We need a lid for the back of a robot's right hand, removable to reach the grip servo and its tendons.

Origin: the lower of two screw bosses on the palm, in the flat parting plane; y to the rear, z up. The second boss is at y 15, z 65. Both have 6 mm pilots, 1.2 high, and take 2.9 mm tapping screws from outside. Their spacing may be off by 0.35 mm between the two pieces.

The opening runs from z -6 to 77. The servo stands 4 mm out of the parting plane. The lid continues the hand's outer surface, which swells to about 17 mm from that plane and is wider at the fingers than at the wrist.

It carries no load beyond a knock or a handshake. 60 a year, painted to match.

The lid only has to continue a curved surface and locate well, so a sintered PA12 shell of 2.2 mm is enough. It follows the hand outside and is hollow inside, which clears the servo.

It is 82 mm long, 0.5 mm short of the opening at each end. An error of 0.35 mm over the 66.7 mm between the bosses grows to 0.40 at the wrist end, and paint on both edges takes about 0.1 more, 0.50 in all. The gap and the lower socket's play give 0.65; with a gap of 0.2 mm they would give only 0.35, and the lid could jam.

Two 9.5 mm bosses stand on the palm's bosses. The lower has a round 6.3 mm socket that locates the lid. The upper has a slot 7.3 mm long that points at the first and only stops the lid turning. With the socket's play it gives the pilot 0.8 mm of room; the 5.5 mm screw head meets its well sooner, at 0.6, which is still enough for a spacing error of 0.35. The screw heads sink into 6.4 mm wells and bear 4.2 mm above the parting plane, so nothing stands out where a visitor takes the hand.

The model, in CadQuery:

```python
"""Right hand back, drawn where it sits on the robot: the brief's origin lies at x -254, y -21, z 795, and the lid swells toward -x.
It is built as the left hand's and mirrored at the end."""

import math
import cadquery as cq

WRIST_Z = 884
CLEAR = {3: 3.4}  # ISO 273 clearance holes
HEAD_D = {3: 5.5}  # ISO 4762
FAR = 400  # reaches through anything

WALL = 2.2
# z, x, half width, y, front, back, squareness
PALM = [(777, 249.5, 12, 0, -41, 41, 4.5), (783, 249, 17, 0, -43, 43, 4), (794, 249, 20, 0, -44, 44, 3.6), (812, 247, 22, 0, -44, 43, 3.2),
        (842, 245, 25, 0, -40, 38, 2.8), (866, 244, 27, 0, -31, 30, 2.4), (WRIST_Z, 244, 28, 0, -27, 27, 2.2)]


def even(rows, count):
    """Rows at even steps, on curves that pass through the given ones without overshoot."""
    steps = [math.hypot(b[0] - a[0], max(abs(v - u) for u, v in zip(a[1:6], b[1:6]))) for a, b in zip(rows, rows[1:])]
    rates = [[(v - u) / h for u, v in zip(a, b)] for a, b, h in zip(rows, rows[1:], steps)]
    slopes = [rates[0], *([2 * p * q / (p + q) if p * q > 0 else 0 for p, q in zip(a, b)] for a, b in zip(rates, rates[1:])), rates[-1]]
    out = []
    for i in range(count):
        s, k = i * sum(steps) / (count - 1), 0
        while k < len(steps) - 1 and s > steps[k]:
            s, k = s - steps[k], k + 1
        t, h = s / steps[k], steps[k]
        out.append([(1 + 2 * t) * (1 - t) ** 2 * a + t * (1 - t) ** 2 * h * p + t * t * (3 - 2 * t) * b + t * t * (t - 1) * h * q
                    for a, b, p, q in zip(rows[k], rows[k + 1], slopes[k], slopes[k + 1])])
    return out


def squircle(n, count):
    """Points round a unit superellipse; the first lies off both axes, where no parting runs."""
    turns = [2 * math.pi * (k + count // 8) / count for k in range(count)]
    return [(math.cos(t) * r, math.sin(t) * r) for t in turns for r in [(abs(math.cos(t)) ** n + abs(math.sin(t)) ** n) ** (-1 / n)]]


def inset(rings, wall):
    """The rings of the room inside a wall, which runs 1 past each end."""
    last, count = len(rings) - 1, len(rings[0])
    ways = [[(q - p).normalized() for p, q in zip(a, b)] for a, b in zip(rings, rings[1:])]
    inner = []
    for i, ring in enumerate(rings):
        below, above = ways[max(i - 1, 0)], ways[min(i, last - 1)]
        row = []
        for k, p in enumerate(ring):
            along = ring[(k + 1) % count] - ring[k - 1]
            normal = (along.cross(below[k]).normalized() + along.cross(above[k]).normalized()).normalized()
            row.append(p - normal * wall)
        inner.append(row)
    for end, level in ((0, rings[0][0].z - 1), (-1, rings[-1][0].z + 1)):
        inner[end] = [p + way * ((level - p.z) / way.z) for p, way in zip(inner[end], ways[end])]
    return inner


def skin(rings):
    """A smooth solid through closed rings of points, the first and last of them flat."""
    wires = [cq.Wire.assembleEdges([cq.Edge.makeSpline(ring, periodic=True, parameters=list(range(len(ring) + 1)))]) for ring in rings]
    return cq.Workplane(obj=cq.Solid.makeLoft(wires))


def limb(rows, wall=0.0, count=16):
    """A limb through its rows; with wall, the room in it."""
    rings = [[cq.Vector(x + w * u, y + v * (back - y if v > 0 else y - front), z) for u, v in squircle(n, 24)]
             for z, x, w, y, front, back, n in even(rows, count)]
    return skin(inset(rings, wall) if wall else rings)


SEAT = 3
BOSS_D = 9.5
PILOT_D = 6
PILOT_H = 1.2
PILOT_SOCKET_D, PILOT_SOCKET_H = PILOT_D + 0.3, PILOT_H + 0.2
SCREW_SLOT, SLOT_TRAVEL = 3.6, 1

HAND_SPLIT, HAND_BACK, HAND_JOINS = 254, (789, 872), [(-21, 795), (-6, 860)]  # the joins are (y, z) on the split

split = cq.Workplane("YZ", origin=(HAND_SPLIT, 0, 0))


def hand_shell():
    """A shell, with the bosses that stay solid inside it."""
    bosses = split.pushPoints(HAND_JOINS).circle(BOSS_D / 2).extrude(FAR, both=True)
    return limb(PALM, count=15).cut(limb(PALM, WALL, count=15).cut(bosses))


def hand_back_room(play):
    return cq.Workplane("XY", origin=(HAND_SPLIT, 0, HAND_BACK[0] + play)).box(
        FAR, 2 * FAR, HAND_BACK[1] - HAND_BACK[0] - 2 * play, centered=(False, True, False)
    )


def join_heads(back):
    """In the half that takes the screws' heads: wells, and sockets for the other half's pilots.
    The first pilot locates in a round socket; the second only clocks, in a slot. The other screw passes a slot too, and every slot points at the first pilot."""
    first, second = HAND_JOINS
    angle = math.degrees(math.atan2(second[1] - first[1], second[0] - first[0]))
    depth = SEAT + PILOT_H
    wells = split.workplane(offset=depth).pushPoints(HAND_JOINS).circle((HEAD_D[3] + 0.9) / 2).extrude(FAR)
    return (
        back.cut(wells)
        .cut(split.pushPoints([first]).circle(PILOT_SOCKET_D / 2).extrude(PILOT_SOCKET_H))
        .cut(split.pushPoints([first]).circle(CLEAR[3] / 2).extrude(depth + 1))
        .cut(split.pushPoints([second]).slot2D(PILOT_SOCKET_D + SLOT_TRAVEL, PILOT_SOCKET_D, angle).extrude(PILOT_SOCKET_H))
        .cut(split.pushPoints([second]).slot2D(SCREW_SLOT + SLOT_TRAVEL, SCREW_SLOT, angle).extrude(depth + 1))
    )


def make_left_hand_back():
    # at the wrist end, the bosses' spacing error and paint take 0.5 of this gap and the socket's play
    return join_heads(hand_shell().intersect(hand_back_room(0.5)))


result = make_left_hand_back().mirror("YZ")
```
